Two of a spraying drone's four motor pods carry no nozzle. Their undersides have to be shut.

- Datum: the motor's axis; x outward along the arm.
- Opening in the pod's plastic skin: x = -29.5 to 46.5, y = -19 to 19.
- Behind it stand four bosses with M3 threads at x = ±22, y = ±13. Their ends stand about 0.5 mm below the skin's underside.
- Screws: M3 x 8, from below.
- Load: only the air stream and a washing hose.
- Fertiliser, mud, stones thrown up on landing.
- 4,000 a year.

The job is a flat lid on four level bosses, so a flat plate is enough. Laser-cut sheet needs no mould, which a moulded lid would have to pay back over only 4,000 pieces a year.

The plate measures 80 x 44 mm, from x = -32 to 48. It covers the opening by 3 mm at the sides, 2.5 mm at the inner end and 1.5 mm at the outer one. The corners are rounded to 6 mm, so they don't catch a hand or a cloth.

I take 2 mm of 5052-H32, which resists fertiliser well, and anodise it. With the screws 44 and 26 mm apart it stays flat when they are tightened. The 3.4 mm holes leave 0.4 mm of play for the cast bosses.

The model, in FreeCAD:

```python
"""Pod plate. Shuts a front pod where a rear one has its nozzle."""

import FreeCAD as App
import Part
from FreeCAD import Vector

SIDES = (1, -1)
NOZZLE_BOLTS, POD_PLATE_T = [(x, s * 13) for x in (-22, 22) for s in SIDES], 2

plate = Part.makeBox(80, 44, POD_PLATE_T, Vector(-32, -22, 0))
corners = [e for e in plate.Edges if e.BoundBox.ZLength > POD_PLATE_T / 2]
plate = plate.makeFillet(6, corners)

holes = [Part.makeCylinder(1.7, POD_PLATE_T + 2, Vector(x, y, -1)) for x, y in NOZZLE_BOLTS]
result = plate.cut(holes)
Part.show(result)
```
